Tissue processed in formalin, ethanol, xylene and 65 °C wax needs a cover for its box that is 30% open, stops 1.2 mm fragments, swings 95°, stays where it is left and comes off by hand. From the middle of the pivot axis (y forward, z up), the box offers R0.8 sockets centred at x = ±12.75 behind lips at x = ±13.3; side walls from x = ±13.25 to ±14.25, topped at z = 1.2; a front wall at y = 2.5; a rear wall from y = -29.2 to -30.2, topped at z = 0.7; and in its middle a 5.7 mm wide pocket, topped at z = 1.2, whose outer bar has its lower edge at z = -0.4 above a 3.9 mm wide recess. A thumb shuts the cover with at most 15 N and lifts it with at most 20 N; 10 million are made a year, in tools that open in one line and fill no panel under 0.8 mm.

The cover has to be its own spring, at the pivot and at the catch, and survive xylene. That points to acetal, injection moulded as a 0.85 mm panel. Slots of 5.2 x 1.0 mm with 0.8 mm bars open 34% of it.

Domes on two ears reach x = ±13.67, which is 0.12 mm more than the sockets' depth. The front edge bows to let them past the lips, and the preload left over gives the friction that holds the lid. The nose is R2.2 about the axis, since a square corner would strike the front wall.

Ribs drop inside the walls with 0.2 mm of play and cover the seam. The rear one is interrupted for the pocket.

A 1 mm thick hook under the tab reaches 0.5 mm in under the bar with its barb. The hook is too short to bend that far alone, so the tab bends with it. A window at its root lets straight-drawn steel form the barb, and the root is rounded because acetal is notch sensitive.

The part in FreeCAD (millimetres):

```python
"""Lid."""

import FreeCAD as App
import Part
from FreeCAD import Vector
from math import asin, atan2, cos, degrees, radians, sin, tan

DRAFT, SHUT_OFF = 1, 3  # degrees: on walls, and where steel shuts on steel
EDGE_R = 0.25
SLOT_L, SLOT_TAPER = 5.2, 2
SLOT_W = 1  # leaves bars of 0.8, the thinnest acetal wall that the shop fills
LID_PITCH = 1.8
ROWS = 8
SPINE, BAR, CROSS_BAR = 1.6, 1, 1.5
FIELD_X = SPINE / 2 + 2 * SLOT_L + BAR
FIELD_Y = CROSS_BAR / 2 + (ROWS - 1) * LID_PITCH + SLOT_W
PIP_D, PIP_H = 1.6, 0.4  # behind the gate, whose stub lies in a dimple of the same size
LENGTH = 41
WIDTH = 28.5
HEIGHT = 5.8
WALL = 1
CHAMBER_X = WIDTH / 2 - WALL
CHAMBER_END = 32.7
POCKET_W = 5.7
CATCH_Z = 4.2
PIVOT_Y, PIVOT_DROP = 30.2, 1.2
PIVOT_Z = HEIGHT - PIVOT_DROP
DOME_R, SOCKET_DEPTH = 0.8, 0.3
DOME_PRESS = 0.12  # the spring's preload on each side; its friction holds the lid where it is left
SOCKET_X = CHAMBER_X + SOCKET_DEPTH - DOME_R
DOME_X = SOCKET_X + DOME_PRESS
LID_T, PLAY = 0.85, 0.2
UNDER, TOP = PIVOT_DROP, PIVOT_DROP + LID_T
LID_MID, FRAME_X = -13.8, CHAMBER_X - PLAY
NOSE_PLAY = 0.3  # to the front wall, with room for the bow of the front edge
NOSE_R = CHAMBER_END - PIVOT_Y - NOSE_PLAY  # round about the axis, so the nose fills the seam and still swings
FLANGE_FRONT, FLANGE_REAR, FLANGE_R = -2.9, -29.8, 1.3
TAB_W, TAB_END, TAB_R, TAB_ROOT_R = 17.4, -33.1, 2.9, 0.35
RIB_T, SIDE_RIB_H, REAR_RIB_H = FRAME_X - FIELD_X, 1.5, 1.9
RIB_Y = LID_MID - FIELD_Y - RIB_T
RIB_GAP, RIB_RAMP, RIB_R, RIB_CORNER_R = POCKET_W + 2 * PLAY, 1.4, 0.8, 0.35
FRONT_RIB_Y, FRONT_RIB_H, FRONT_RIB_LEAN = 0.9, 0.7, 25
HAUNCH_R = 2  # blends the front rib into the ears
EAR_T, EAR_H, EAR_TIP, EAR_R = 1.05, 3.3, 1.4, 0.8
EAR_REAR, EAR_ROOT = -2.4, -2
PAD_D, PAD_H, PAD_X, PAD_Y = 1.3, 0.5, 10.3, 1.3
MARK_D, MARK_DEPTH, MARK_X, MARK_Y, BAR_MARK_D = 2.2, 0.05, 6.3, -30.9, 1.2
HOOK_W, HOOK_T, HOOK_H, HOOK_TIP, HOOK_GAP = 3.2, 1, 2.9, 0.4, 0.25
HOOK_ROOT_R, THROAT_R = 0.6, 0.15  # acetal is notch sensitive
HOOK_Y = -PIVOT_Y - HOOK_GAP  # inner face at the root
BARB, BARB_LAND, BARB_PLAY = 0.5, 0.15, 0.05  # reach under the bar, flat on its edge, and lift
BARB_BACK = 10  # slope of the holding face, under the friction angle, so that a straight pull doesn't cam it out
BARB_Y = BARB - PIVOT_Y
BARB_Z = CATCH_Z - PIVOT_Z - BARB_PLAY - BARB * tan(radians(BARB_BACK))
WINDOW_W = HOOK_W + 2  # a little wide, to keep its round ends clear of the hook's root fillets
WINDOW_L, WINDOW_R = 1.4, 0.65
HOOK_PAD_W = 3.2  # the spine widens in front of the window
XZ = App.Placement(Vector(), App.Rotation(Vector(1, 0, 0), 90))
YZ = App.Placement(Vector(), App.Rotation(Vector(1, 1, 1), 120))


def outline(corners, z=0, inset=0):
    """A closed wire at height z through counterclockwise corners (x, y, radius), moved inward by inset."""
    points = [Vector(x, y, z) for x, y, r in corners]
    bends = []
    for i, point in enumerate(points):
        before = (point - points[i - 1]).normalize()
        after = (points[(i + 1) % len(points)] - point).normalize()
        in_before, in_after = Vector(-before.y, before.x, 0), Vector(-after.y, after.x, 0)
        spread = 1 + before.dot(after)
        corner = point + (in_before + in_after) * (inset / spread)
        r = corners[i][2]
        if r == 0:
            bends.append([corner])
            continue
        turn = before.x * after.y - before.y * after.x
        side = 1 if turn > 0 else -1
        r -= side * inset
        length = r * abs(turn) / spread
        start, end = corner - before * length, corner + after * length
        centre = start + in_before * (side * r)
        bends.append([start, centre + (corner - centre).normalize() * r, end])
    edges = []
    for i, bend in enumerate(bends):
        edges.append(Part.LineSegment(bends[i - 1][-1], bend[0]).toShape())
        if len(bend) == 3:
            edges.append(Part.Arc(*bend).toShape())
    return Part.Wire(edges)


def rectangle(x1, y1, x2, y2):
    """Sharp corners for outline."""
    return [(x1, y1, 0), (x2, y1, 0), (x2, y2, 0), (x1, y2, 0)]


def tapered(corners, z, height, taper):
    """Extrudes corners from z by height, downward if negative, narrowing by taper."""
    inset = abs(height) * tan(radians(taper))
    return Part.makeLoft([outline(corners, z), outline(corners, z + height, inset)], True, True)


def prism(corners, plane, half):
    """Extrudes corners on a plane through the origin by half to each side."""
    solid = Part.Face(outline(corners, -half)).extrude(Vector(0, 0, 2 * half))
    return solid.transformed(plane.toMatrix())


def mirrored(shape):
    """The same shape on the other side of the lid."""
    return shape.mirror(Vector(), Vector(1, 0, 0))


def slot_field(middle, pitch, keep_w):
    """Four columns of slots round a spine and a cross bar; the last row leaves keep_w free for the catch."""
    slots = []
    for row in range(ROWS):
        y = CROSS_BAR / 2 + row * pitch
        for low in (middle + y, middle - y - SLOT_W):
            last = row == ROWS - 1 and low < middle
            inner = keep_w / 2 if last else SPINE / 2
            outer = FRAME_X - EAR_T if low > EAR_REAR else FIELD_X  # the ears stay whole
            for x1, x2 in ((inner, SPINE / 2 + SLOT_L), (FIELD_X - SLOT_L, outer)):
                slot = tapered(rectangle(x1, low, x2, low + SLOT_W), UNDER, LID_T, SLOT_TAPER)
                slots += [slot, mirrored(slot)]
    return slots


def pip(z):
    """A low dome that hangs from height z."""
    r = (PIP_D**2 / 4 + PIP_H**2) / (2 * PIP_H)
    centre = Vector(0, LID_MID, z - PIP_H + r)
    return Part.makeSphere(r, centre, Vector(0, 0, -1), degrees(asin((r - PIP_H) / r)), 90, 360)


def nose_room():
    """What lies in front of the lid's round nose, above the pivot axis."""
    room = Part.makeBox(WIDTH, 2 * NOSE_R, 2 * NOSE_R, Vector(-WIDTH / 2, 0, 0))
    return room.cut(Part.makeCylinder(NOSE_R, WIDTH, Vector(-WIDTH / 2, 0, 0), Vector(1, 0, 0)))


def hook_window():
    """The window in front of the hook, which runs on down the hook's inner face to the barb."""
    lean = LID_T * tan(radians(SHUT_OFF))
    corners = rectangle(-WINDOW_W / 2, HOOK_Y - lean, WINDOW_W / 2, HOOK_Y + WINDOW_L)
    window = tapered([(x, y, WINDOW_R) for x, y, r in corners], TOP, -HOOK_H, SHUT_OFF)
    rise = 2 * tan(radians(BARB_BACK))
    above_barb = prism([(BARB_Y - 2, BARB_Z + rise, 0), (BARB_Y + 2, BARB_Z - rise, 0),
                        (BARB_Y + 2, TOP + 1, 0), (BARB_Y - 2, TOP + 1, 0)], YZ, WINDOW_W)
    window = window.common(above_barb)
    floor = min(window.Faces, key=lambda f: f.CenterOfMass.z)
    return window.makeFillet(THROAT_R, floor.Edges)


# Panel with flanges and lift tab
right = [
    (TAB_W / 2, TAB_END, TAB_R),
    (TAB_W / 2, FLANGE_REAR, TAB_ROOT_R),
    (WIDTH / 2, FLANGE_REAR, FLANGE_R),
    (WIDTH / 2, FLANGE_FRONT, 0),
    (FRAME_X, FLANGE_FRONT, 0),
    (FRAME_X, NOSE_R, 0),
]
plan = right + [(-x, y, r) for x, y, r in reversed(right)]
lid = tapered(plan, UNDER, LID_T, DRAFT)
lid = lid.makeFillet(EDGE_R, [e for e in lid.Edges
                              if e.CenterOfMass.z > TOP - 0.01 and e.CenterOfMass.y < FLANGE_FRONT])

# Side ribs, which deepen into the ears, the front rib between them, and the domes
rib = tapered([(FIELD_X, RIB_Y, 0), (FRAME_X, RIB_Y, RIB_CORNER_R), (FRAME_X, NOSE_R, 0), (FIELD_X, NOSE_R, 0)],
              UNDER, -EAR_H - 1, DRAFT)
ear = tapered(rectangle(FRAME_X - EAR_T, EAR_REAR, FRAME_X, 2 * NOSE_R), UNDER, -EAR_H - 1, DRAFT)
front_drop = (NOSE_R - FRONT_RIB_Y) / tan(radians(FRONT_RIB_LEAN))
front_rib = prism([(FRONT_RIB_Y, UNDER, 0), (NOSE_R, UNDER - front_drop, 0), (NOSE_R, UNDER, 0)],
                  YZ, FRAME_X - RIB_T / 2)
opening = rectangle(-FIELD_X, UNDER - FRONT_RIB_H - 3 * HAUNCH_R, FIELD_X, UNDER - FRONT_RIB_H)
front_rib = front_rib.cut(prism([(x, z, HAUNCH_R) for x, z, r in opening], XZ, LENGTH))
side = prism([
    (RIB_Y, UNDER, 0),
    (RIB_Y, UNDER - SIDE_RIB_H, 0),
    (EAR_ROOT, UNDER - SIDE_RIB_H, EAR_R),
    (-EAR_TIP / 2, UNDER - EAR_H, EAR_R),
    (EAR_TIP / 2, UNDER - EAR_H, EAR_R),
    (NOSE_R, 0, 0),
    (NOSE_R, UNDER, 0),
], YZ, WIDTH / 2)
ribs = rib.multiFuse([ear, mirrored(rib), mirrored(ear), front_rib]).removeSplitter().common(side)
domes = [Part.makeSphere(DOME_R, Vector(x, 0, 0), Vector(1, 0, 0)) for x in (-DOME_X, DOME_X)]

# Rear rib, which ramps down at its ends and on each side of the catch pocket
rear = prism([
    (RIB_GAP / 2, UNDER, 0),
    (RIB_GAP / 2 + RIB_RAMP, UNDER - REAR_RIB_H, RIB_R),
    (FIELD_X, UNDER - REAR_RIB_H, RIB_R),
    (FIELD_X + RIB_T / 2, UNDER, 0),
], XZ, LENGTH)
rear_rib = tapered(rectangle(-FRAME_X, RIB_Y, FRAME_X, RIB_Y + RIB_T), UNDER, -REAR_RIB_H, DRAFT).common(rear)
lid = lid.fuse(ribs).removeSplitter()
lid = lid.multiFuse(domes + [rear_rib, mirrored(rear_rib)]).removeSplitter()

# Slots, ejector pads and the round nose
lid = lid.cut(slot_field(LID_MID, LID_PITCH, HOOK_PAD_W))
pads = [Part.makeCone(PAD_D / 2, PAD_D / 2 - PAD_H * tan(radians(DRAFT)), PAD_H, Vector(x, PAD_Y, UNDER), Vector(0, 0, -1))
        for x in (-PAD_X, PAD_X)]
lid = lid.multiFuse(pads).removeSplitter()
lid = lid.cut(nose_room())

# Gate pip and dimple, and ejector marks on the tab and the cross bar
lid = lid.fuse(pip(UNDER)).removeSplitter()
lid = lid.cut(pip(TOP))
bar_mark_x = SPINE / 2 + SLOT_L + BAR / 2
marks = []
for sign in (-1, 1):
    marks.append(Part.makeCylinder(MARK_D / 2, MARK_DEPTH, Vector(sign * MARK_X, MARK_Y, UNDER)))
    marks.append(Part.makeCylinder(BAR_MARK_D / 2, MARK_DEPTH, Vector(sign * bar_mark_x, LID_MID, UNDER)))
lid = lid.cut(marks)

# Hook; the window, through which it is moulded, cuts its throat and leaves the barb
x = -WINDOW_W / 2
back, tip = Vector(x, HOOK_Y - HOOK_T, UNDER), Vector(x, HOOK_Y - HOOK_T / 4, UNDER - HOOK_H)
chord = tip - back
lean, start = atan2(chord.y, -chord.z), radians(DRAFT)  # the back leaves the lid at the draft angle
reach = chord.Length / 2 / cos((lean - start) / 2)
middle = back + Vector(0, sin((lean + start) / 2), -cos((lean + start) / 2)) * reach
front = Part.makePolygon([back, Vector(x, BARB_Y, UNDER), Vector(x, BARB_Y, BARB_Z - BARB_LAND),
                          Vector(x, tip.y + HOOK_TIP, tip.z), tip])
profile = Part.Wire(front.Edges + [Part.Arc(tip, middle, back).toShape()])
hook = Part.Face(profile).extrude(Vector(WINDOW_W, 0, 0))
tip_x = HOOK_W / 2 - HOOK_H * tan(radians(DRAFT))
hook = hook.common(prism([(-tip_x, UNDER - HOOK_H, 0), (tip_x, UNDER - HOOK_H, 0),
                          (HOOK_W / 2, UNDER, 0), (-HOOK_W / 2, UNDER, 0)], XZ, LENGTH))
lid = lid.fuse(hook).removeSplitter()
root = [e for e in lid.Edges
        if abs(e.CenterOfMass.z - UNDER) < 0.01 and abs(e.CenterOfMass.x) < HOOK_W / 2 + 0.01
        and HOOK_Y - HOOK_T - 0.01 < e.CenterOfMass.y < BARB_Y - 0.1]
lid = lid.makeFillet(HOOK_ROOT_R, root)
lid = lid.cut(hook_window())

result = lid
Part.show(result)
```
